Please design the swivelling holder for the front roller of a robot vacuum. Take the swivel axis and the floor as datum.

The roller is 18 mm in diameter and 9 mm wide over its hub. It turns on a 2 mm steel pin, 16 mm long and knurled at one end, 12.5 mm behind the swivel axis and 9 mm up. A 4 mm steel stem comes down through the chassis. Its last 6 mm are knurled, and it ends at 16.7 mm. The holder turns endlessly under an ABS roof at 23 mm, in a round well of 21.7 mm radius that opens at 16 mm ahead of the axis; behind it the underside slopes, and the mouth lies at 15 mm, falling to 14.2 mm at the rear.

The roller carries 3.4 N, and about 8 N when it climbs a 5 mm rug edge, so keep everything but the roller more than 5 mm off the floor. Expect hair and grit, and no grease. We build 100,000 a year.

Acetal slides on ABS without grease, and it grips knurled steel, so one moulding is both fork and thrust bearing. A 7.6 mm neck runs against the roof, close to the axis, where friction has little lever.

The stem's bore is 3.94 mm and blind, and grips it over 6 mm. Two cheeks, about 3.2 mm thick there, hold the pin. Its 8 N spreads over both, 8/(2 × 2 × 3.2) = 0.6 MPa. The roller has about 0.35 mm of room on each side. The cheeks are rounded about the pin, with some 2.4 mm of material below it, and stay 5.5 mm off the floor.

The disc above has a radius of 17.5 mm, and the cheeks' far corners turn at 18.3 mm, clear of the well. The disc is hollowed from above to walls of about 1.6 mm, so that it doesn't sink. Two thin ribs join the cheeks ahead of the roller. Side pins in the mould core the holes for the roller's pin.

The model, in FreeCAD:

```python
"""Caster fork."""

import math
import FreeCAD as App
import Part
from FreeCAD import Vector

THIN = 1.6
DRAFT = 1
RIB_DRAFT = 0.6
PLAY = 0.2
PRESS = 0.06
CASTER_ROOF = 23
SOCKET_TOP = 31
FORK_R, FORK_Z, FORK_TOP, CHEEK = 17.5, 14.5, 21.5, (4.7, 8.2)
FORK_RIBS = [(-4.5, 13.9), (-1.5, 13)]  # between the cheeks: place and height
TRAIL = 12.5
ROLLER_D = 18
STEM_D = 4
STEM_L = 14.5
PIN_D = 2


def outline(*points):
    """A polygon; a third number rounds that corner."""
    corners = [Vector(p[0], p[1], 0) for p in points]
    edges, ends = [], []
    for i, p in enumerate(points):
        corner = corners[i]
        if len(p) == 2:
            ends.append((corner, corner, None))
            continue
        r = p[2]
        u = (corners[i - 1] - corner).normalize()
        v = (corners[(i + 1) % len(corners)] - corner).normalize()
        half = u.getAngle(v) / 2
        reach = r / math.tan(half)
        middle = corner + (u + v).normalize() * (r / math.sin(half) - r)
        ends.append((corner + u * reach, corner + v * reach, middle))
    for i, (start, end, middle) in enumerate(ends):
        edges.append(Part.makeLine(ends[i - 1][1], start))
        if middle is not None:
            edges.append(Part.Arc(start, middle, end).toShape())
    return Part.Face(Part.Wire(edges))


def prism(x0, x1, y0, y1, z0, z1, taper=DRAFT):
    """A rectangle extruded from height z0 to z1; it narrows by the taper as it goes."""
    wires = []
    for z, by in ((z0, 0), (z1, abs(z1 - z0) * math.tan(math.radians(taper)))):
        points = [
            Vector(x0 + by, y0 + by, z),
            Vector(x1 - by, y0 + by, z),
            Vector(x1 - by, y1 - by, z),
            Vector(x0 + by, y1 - by, z),
        ]
        wires.append(Part.makePolygon(points + points[:1]))
    return Part.makeLoft(wires, True, True)


def spin(*profile):
    """Revolves a closed profile of (radius, height) about the upright."""
    section = outline(*profile)
    section.rotate(Vector(0, 0, 0), Vector(1, 0, 0), 90)
    return section.revolve(Vector(0, 0, 0), Vector(0, 0, 1), 360)


def along_x(face, x0, x1):
    """Extrudes a side view (y, z)."""
    side = face.rotated(Vector(0, 0, 0), Vector(1, 1, 1), 120)
    side.translate(Vector(x0, 0, 0))
    return side.extrude(Vector(x1 - x0, 0, 0))


def fork_hollow():
    """The cored top of the caster's disc"""
    hollow = spin(
        (STEM_D / 2 + 1.9, FORK_TOP),
        (STEM_D / 2 + 2, FORK_Z + THIN),
        (FORK_R - THIN - 0.2, FORK_Z + THIN, 4.4),
        (FORK_R - THIN, FORK_TOP),
    )
    return hollow.cut(prism(-CHEEK[0] - 2.2, CHEEK[0] + 2.2, 2.2, 20, FORK_TOP, FORK_Z, -DRAFT))


axis = (TRAIL, ROLLER_D / 2)
fork = spin((0, FORK_Z), (FORK_R - 0.2, FORK_Z, 6), (FORK_R, FORK_TOP), (0, FORK_TOP))

cheek = along_x(
    outline(
        (-7, FORK_Z + 0.5),
        (TRAIL + 3.6, axis[1] - 5.6, 3.4),
        (TRAIL + 3.9, FORK_TOP),
        (-7, FORK_TOP),
    ),
    -10,
    10,
)
cheek = cheek.common(prism(CHEEK[0], CHEEK[1], -9, 20, FORK_TOP, 0, RIB_DRAFT))
fork = fork.fuse([cheek, cheek.mirror(Vector(0, 0, 0), Vector(1, 0, 0))]).removeSplitter()
fork = fork.cut(prism(-CHEEK[0] - 0.2, CHEEK[0] + 0.2, 4.4, 20, 5, FORK_TOP, RIB_DRAFT))

ribs = [
    prism(-CHEEK[0] - 0.5, CHEEK[0] + 0.5, y - 0.5, y + 0.5, z, FORK_Z + 0.5, -RIB_DRAFT)
    for y, z in FORK_RIBS
]
fork = fork.fuse(ribs).removeSplitter()
fork = fork.cut(fork_hollow())

pad_r = (STEM_D + 3.6) / 2
pad_h = CASTER_ROOF - 0.05 - FORK_TOP
pad = Part.makeCone(pad_r, pad_r - pad_h * math.tan(math.radians(DRAFT)), pad_h, Vector(0, 0, FORK_TOP))
fork = fork.fuse(pad).removeSplitter()

socket_z = SOCKET_TOP + PLAY - STEM_L
fork = fork.cut(Part.makeCylinder((STEM_D - PRESS) / 2, CASTER_ROOF - socket_z, Vector(0, 0, socket_z)))
fork = fork.cut(Part.makeCylinder(PIN_D / 2, 20, Vector(-10, axis[0], axis[1]), Vector(1, 0, 0)))

result = fork.removeSplitter()
Part.show(result)
```
